A hand-wound reel stores 100 m of 4 mm cable. Its spool is to be made of two pieces, joined at the middle; this is the piece, 2,000 a year.

Zero is the joint, on the spool's axis. Each side frame has a plain bore of 24.5 mm from 104 to 116 mm, and its hub's face at 104 mm takes the end thrust. The carrying handle passes 128 mm above the axis.

On one side a crank enters with a 16 mm hexagon that reaches in to 82 mm, and its screw needs an M6 brass heat-set insert, 12 mm long and made for a 9 mm hole, behind that. On the other side a 9 mm hose and an 8 mm in-line plug use the same passage.

The cable's inner end plugs into an M12 panel socket, 30 mm off the axis at the joint. A lead runs from the socket's back to the in-line plug. The socket must be reachable with the reel assembled; a soft cover will close the opening.

The cable pulls with up to 150 N, at a radius of 78 mm. Wet, gritty use.

One mould can serve both sides if the piece works turned over, so each half carries the same hexagon, passage and opening, plus a pin and a hole that find each other.

Polypropylene slides in a plain bore, shrugs off water and is tough. Walls are 2.5 mm.

On a 90 mm drum with 145 mm between the flanks, eight layers of 36 turns hold about 110 m. The flange is 238 mm across, which leaves some 40 mm for uneven winding and 9 mm to the handle.

The pull makes 150 N x 78 mm = 11.7 N m. It enters through a hexagon socket 35 mm deep. Six spokes, 3 mm thick at the joint and thinned by their draft to 1.6 mm at the hexagon's floor and 1.3 mm at their outer end, tie core and journal to the drum over their whole length, and six ribs back the hexagon's corners.

The drum's opening is 28 mm wide and runs 55 mm from the joint. Its edges lean by 3°, so that the mould can shut there without a slide.

The model, in CadQuery:

```python
"""Spool half."""

from math import cos, radians, sin, tan
import cadquery as cq

DRAFT, FINE_DRAFT = 1, 0.5
SHUT_OFF = 3  # the lean of an opening's edges where a mould's halves shut on each other
PANEL_HOLE = 12.1
REEL_WALL, RIB = 2.5, 1.6
FLANGE_D, FLANGE_IN, FLANGE_OUT, WEB_AT, DRUM_D, DRUM_END, DISH_R, DISH_AT, FLANGE_CROWN = 238, 82.5, 91.5, 84.5, 90, 71, 77, 72.5, 99
POCKETS, POCKET_D, POCKET_AT = 10, 35, 97
JOURNAL_D, JOURNAL_FROM, JOURNAL_TO, CORE_D, SPINDLE_BORE, SPINDLE_BORE_L, FUNNEL_L, THRUST_RIB_T = 24, 103.5, 117, 30, 9, 12, 16, 2.6
DRIVE_HEX = 16
HEX_FLOOR = 82
DRUM_SPOKES, DRUM_SPOKE_T, SPOOL_SCREW_AT, SPOOL_PIN_AT = 6, 3, 36.5, 25
DRUM_SOCKET_AT, HATCH_W, HATCH_L, LEAD_NOTCH_W, LEAD_NOTCH_L = 30, 28, 55, 12, 38  # the tether plugs in through a hatch in the drum
COVER_LAP = 3
COVER_LIP_T = 1


def lean(height, angle=DRAFT):
    return height * tan(radians(angle))


def polar(radius, angle):
    return radius * cos(radians(angle)), radius * sin(radians(angle))


def both_sides(corners):
    """The corners of the right side, from below, and their mirror images."""
    return [*corners, *[(-x, *rest) for x, *rest in reversed(corners)]]


def outline(corners):
    """A polygon through (x, y) or (x, y, corner radius)."""
    points = [c[:2] for c in corners]
    sketch = cq.Sketch().polygon([*points, points[0]])
    for x, y, radius in (c for c in corners if len(c) > 2):
        sketch = sketch.reset().vertices(cq.selectors.NearestToPointSelector((x, y, 0))).fillet(radius)
    return sketch.reset()


def hexagon(across_flats):
    """The corners of a hexagon, the first on the x axis."""
    return [polar(across_flats / 2 / cos(radians(30)), 60 * k) for k in range(6)]


def bar(length, width, middle, start, end, angle):
    """A bar along x from height start to end, narrowing by the draft angle."""
    return cq.Workplane("XY", origin=(middle, 0, start)).rect(length, width).extrude(end - start, taper=angle)


def turned(profile, at=(0, 0)):
    """The profile (radius, height) or (radius, height, corner radius), turned about an upright axis."""
    return cq.Workplane("XZ").placeSketch(outline(profile)).revolve(360, (0, 0, 0), (0, 1, 0)).translate((*at, 0))


def post(diameter, start, end, at=(0, 0), angle=0):
    """A round boss or hole that narrows from start to end by the draft angle."""
    return turned([(0, start), (diameter / 2, start), (diameter / 2 - lean(abs(end - start), angle), end), (0, end)], at)


def around(body, count, radius=0, start=0):
    """Copies of the body, spread evenly about the spool's axis."""
    return cq.Workplane("XY").polarArray(radius, start, 360, count).eachpoint(lambda place: body.val().moved(place))


SECTORS = [360 * k / DRUM_SPOKES for k in range(DRUM_SPOKES)]
SPOOL_SCREWS = [polar(SPOOL_SCREW_AT, angle) for angle in SECTORS if angle != 180]  # the socket clamps the last sector


def drum_layer(inner, outer):
    """What lies between two depths under the surface of half the drum."""
    drum, end = DRUM_D / 2, DRUM_D / 2 + lean(DRUM_END)
    return turned([(drum - inner, 0), (drum - outer, 0), (end - outer, DRUM_END), (end - inner, DRUM_END)])


def drum_arch(width, length):
    """An opening from the halves' joint, on the socket's side."""
    arch = outline(both_sides([(width / 2, 0), (width / 2 - lean(length, SHUT_OFF), length, 0.3 * width)]))
    return cq.Workplane("YZ").placeSketch(arch).extrude(-DRUM_D)


def drum_openings():
    """The hatch in the drum's wall with its rebate, and the notch in the core through which the socket's lead reaches the in-line plug. Both lean into the floor between drum and core."""
    drum, core = DRUM_D / 2 + lean(HATCH_L) - REEL_WALL - 0.2, CORE_D / 2 + lean(JOURNAL_FROM - LEAD_NOTCH_L) + 0.2
    wall = turned([(drum - lean(HATCH_L, SHUT_OFF), 0), (DRUM_D, 0), (DRUM_D, DRUM_END), (drum + lean(DRUM_END - HATCH_L, SHUT_OFF), DRUM_END)])
    return [
        drum_arch(HATCH_W, HATCH_L).intersect(wall),
        drum_arch(HATCH_W + 2 * COVER_LAP, HATCH_L + COVER_LAP).intersect(drum_layer(COVER_LIP_T, -2)),
        drum_arch(LEAD_NOTCH_W, LEAD_NOTCH_L).intersect(post(2 * (core + lean(LEAD_NOTCH_L, SHUT_OFF)), 0, DRUM_END, angle=SHUT_OFF)),
    ]


def make_spool_half():
    """The spool's axis is z, and the two halves meet at z = 0."""
    r, t, drum, core, journal = FLANGE_D / 2, REEL_WALL, DRUM_D / 2, CORE_D / 2, JOURNAL_D / 2
    mid, drum_end, core_root = WEB_AT + t / 2, drum + lean(DRUM_END), core + lean(JOURNAL_FROM)
    bore, floor, core_end, neck = SPINDLE_BORE / 2, HEX_FLOOR - SPINDLE_BORE_L, core_root - lean(HEX_FLOOR), journal + lean(JOURNAL_FROM - HEX_FLOOR, FINE_DRAFT)

    spoke = bar(drum, DRUM_SPOKE_T, journal + drum / 2 - 3, t / 2, FLANGE_CROWN, FINE_DRAFT)  # it ties core and journal to the drum over their whole length
    spoke = spoke.intersect(turned([(core_root - 1, 0), (drum - 1, 0), (drum_end - 1, DRUM_END + 1), (core - 1, FLANGE_CROWN), (journal - 1, FLANGE_CROWN), (journal - 1, HEX_FLOOR - 1), (core_end - 1, HEX_FLOOR - 1)]))
    thrust_rib = bar(4.4, THRUST_RIB_T, core - 2, HEX_FLOOR - 1, JOURNAL_FROM, FINE_DRAFT)  # it backs a corner of the hexagon, and its end runs on the frame's hub
    funnel_rib = bar(core, RIB + 0.2, core / 2, HEX_FLOOR - 1, floor - FUNNEL_L, FINE_DRAFT)  # it leads the in-line plug into the spindle's bore
    funnel_rib = funnel_rib.intersect(turned([(bore + 0.3, HEX_FLOOR), (bore + 0.3, floor - 0.5), (core_end - 1, floor - FUNNEL_L + 0.5), (core_end - 1, HEX_FLOOR)]))

    rib = (r - drum - 2, 2.2, (r + drum) / 2)
    web = [(r - 1, mid), (DISH_R + 3.1, mid), (DISH_R - 0.9, DISH_AT + t / 2)]
    outer_rib = bar(*rib, DRUM_END, FLANGE_CROWN, FINE_DRAFT).intersect(turned([*web, (drum, DRUM_END + t / 2), (drum, FLANGE_CROWN), (r - 1, FLANGE_CROWN)]))
    inner_rib = bar(*rib, mid, DRUM_END, DRAFT).intersect(turned([*web, (DISH_R, DRUM_END), (r - 1, DRUM_END)]))
    cup = POCKET_D / 2
    pocket = turned([(cup, mid), (cup - 0.3, FLANGE_CROWN), (cup - 1.6, FLANGE_CROWN), (cup - 2.6, mid), (cup - 1.6, DRUM_END), (cup - 0.3, DRUM_END)])
    ribs = (
        cq.Workplane("XY")
        .union(around(outer_rib, POCKETS))
        .union(around(inner_rib, POCKETS))
        .union(around(pocket, POCKETS, POCKET_AT, 180 / POCKETS))
        .intersect(turned([(r - 1, FLANGE_IN + 0.3), (r - 1, FLANGE_OUT - 0.3), (drum_end - 1, FLANGE_CROWN - 0.5), (drum_end - 1, DRUM_END + 1), (DISH_R - 1, DISH_AT + 0.4), (DISH_R + 2, DISH_AT + 0.6)]))
    )

    half = turned([(drum, 0), (drum_end, DRUM_END, 1), (DISH_R, DISH_AT, 3), (DISH_R + 4, WEB_AT, 1), (r - t, WEB_AT), (r - t + 0.2, FLANGE_IN), (r - 0.15, FLANGE_IN, 0.8), (r, mid), (r - 0.15, FLANGE_OUT, 0.8),
                   (r - t + 0.2, FLANGE_OUT), (r - t, WEB_AT + t), (DISH_R + 2.2, WEB_AT + t, 3), (DISH_R - 1.8, DISH_AT + t, 1), (drum_end - t, DRUM_END + t, 3), (drum - t, t), (core_root, t),
                   (core_end, HEX_FLOOR), (neck, HEX_FLOOR), (journal - lean(JOURNAL_TO - JOURNAL_FROM - 0.6, FINE_DRAFT), JOURNAL_TO - 0.6), (journal - 0.7, JOURNAL_TO), (0, JOURNAL_TO), (0, floor),
                   (bore + t, floor), (bore + t + 0.2, HEX_FLOOR - t), (core_end - t, HEX_FLOOR - t), (core_root - t, 0)])
    half = (
        half.union(ribs)
        .union(around(spoke, DRUM_SPOKES, start=180 / DRUM_SPOKES))
        .union(around(thrust_rib, DRUM_SPOKES))
        .union(around(funnel_rib, DRUM_SPOKES))
    )

    drive = cq.Workplane("XY", origin=(0, 0, JOURNAL_TO)).polyline(hexagon(DRIVE_HEX + 0.15)).close().extrude(HEX_FLOOR - JOURNAL_TO, taper=FINE_DRAFT)
    half = half.cut(drive)
    half = half.cut(turned([(0, HEX_FLOOR), (bore + 0.7, HEX_FLOOR), (bore + 0.01, HEX_FLOOR - 0.7), (bore - lean(SPINDLE_BORE_L, FINE_DRAFT), floor), (0, floor)]))
    for opening in drum_openings():
        half = half.cut(opening)

    half = half.union(post(4, 0, -3, polar(SPOOL_PIN_AT, SECTORS[1]), 2))  # a pilot pin, and the hole for the other half's
    half = half.cut(post(4.2, 0, t, polar(SPOOL_PIN_AT, -SECTORS[1])))
    half = half.cut(post(PANEL_HOLE + 0.2, 0, t, (-DRUM_SOCKET_AT, 0)))
    return half.cut(cq.Workplane("XY").pushPoints(SPOOL_SCREWS).circle(4.5 / 2).extrude(t))


result = make_spool_half()
```
